Oil must not leak where the motor bolts to its gearbox, and hose water must not get in. Please design the seal for that joint.

Take the motor's axis as datum. Both flanges are flat, machined iron, 130 mm across. The motor's 95.98 mm spigot enters a 96 mm opening. From that opening a round-ended notch 20 mm wide runs straight down in the gearbox face, to 59.5 mm below the axis. Four M8 screws sit on a 112 mm circle, at 45° to the vertical.

The still oil level is 17.6 mm below the axis, so the lower part of the joint stands in oil. The gearbox is vented and has no pressure. The spigot alone centres the motor and sets the gear mesh. The screws must stay tight under an overhung motor, in halls up to 40 °C. Fitters take the motor off on site. Quantity: 3,000 a year.

The joint has to seal standing oil and still hold an overhung motor firmly. Thin aramid fibre sheet, 0.5 mm thick, does both: it fills the machining marks but settles little, so the screws keep their tension. Thick soft rubber would creep and let them slacken. The thickness moves the motor only along its axis, so the gear centres do not change.

It is die cut in one piece, 130 mm across like the flanges. The 96.4 mm opening clears the spigot by 0.2 mm all round, so the sheet is not caught as the motor slides in.

The cut-out follows the gearbox's 20 mm notch. Below it 5.5 mm of sheet remains, at the lowest point of the joint. The four holes are 8.4 mm for the M8 screws, which leaves 3.6 mm of sheet between each hole and the opening.

The model, in FreeCAD:

```python
"""Flange gasket, centred on the motor's axis, which is Z here. +X is up, so the notch runs down toward -X."""

import FreeCAD as App
import Part
from FreeCAD import Vector
from math import cos, radians, sin

MOTOR_PINION = dict(module=1, teeth=21, shift=0.5, helix=20, width=18)
FIRST_WHEEL = dict(module=1, teeth=72, shift=-0.5, helix=-20, width=12)
CROSS_PINION = dict(module=2, teeth=12, shift=0.3, helix=-11, width=42)
OUTPUT_WHEEL = dict(module=2, teeth=53, shift=-0.3, helix=11, width=35)


def pitch_radius(gear):
    return gear["module"] * gear["teeth"] / cos(radians(gear["helix"])) / 2


SHAFT_HEIGHT, CROSS_ANGLE = 112, 22  # the cross shaft lies this far behind plumb below the output
OUTPUT_CENTRES = pitch_radius(CROSS_PINION) + pitch_radius(OUTPUT_WHEEL)
CROSS_Z = SHAFT_HEIGHT - OUTPUT_CENTRES * cos(radians(CROSS_ANGLE))
MOTOR_Z = CROSS_Z + pitch_radius(MOTOR_PINION) + pitch_radius(FIRST_WHEEL)
FIBRE = 0.5
FLANGE_D = 130
FLANGE_SPIGOT = 96
FLANGE_CIRCLE = 112
ACCESS = 20  # a notch in the motor opening lets a ram and a socket onto the bevel pinion's axis


def polar(radius, angle):
    return radius * cos(angle), radius * sin(angle)


def flange_screws():
    return [polar(FLANGE_CIRCLE / 2, radians(45 + 90 * k)) for k in range(4)]


gasket = Part.makeCylinder(FLANGE_D / 2, FIBRE)
gasket = gasket.cut(Part.makeCylinder(FLANGE_SPIGOT / 2 + 0.2, FIBRE))

# the notch has a round outer end and runs out into the opening
x, r = CROSS_Z - MOTOR_Z, ACCESS / 2
end = Part.Arc(Vector(x, r, 0), Vector(x - r, 0, 0), Vector(x, -r, 0)).toShape()
sides = Part.makePolygon([
    Vector(x, -r, 0),
    Vector(x + ACCESS, -r, 0),
    Vector(x + ACCESS, r, 0),
    Vector(x, r, 0),
])
notch = Part.Face(Part.Wire([end] + sides.Edges)).extrude(Vector(0, 0, FIBRE))
gasket = gasket.cut(notch)

for sx, sy in flange_screws():
    gasket = gasket.cut(Part.makeCylinder(4.2, FIBRE, Vector(sx, sy, 0)))

result = gasket.removeSplitter()
Part.show(result)
```
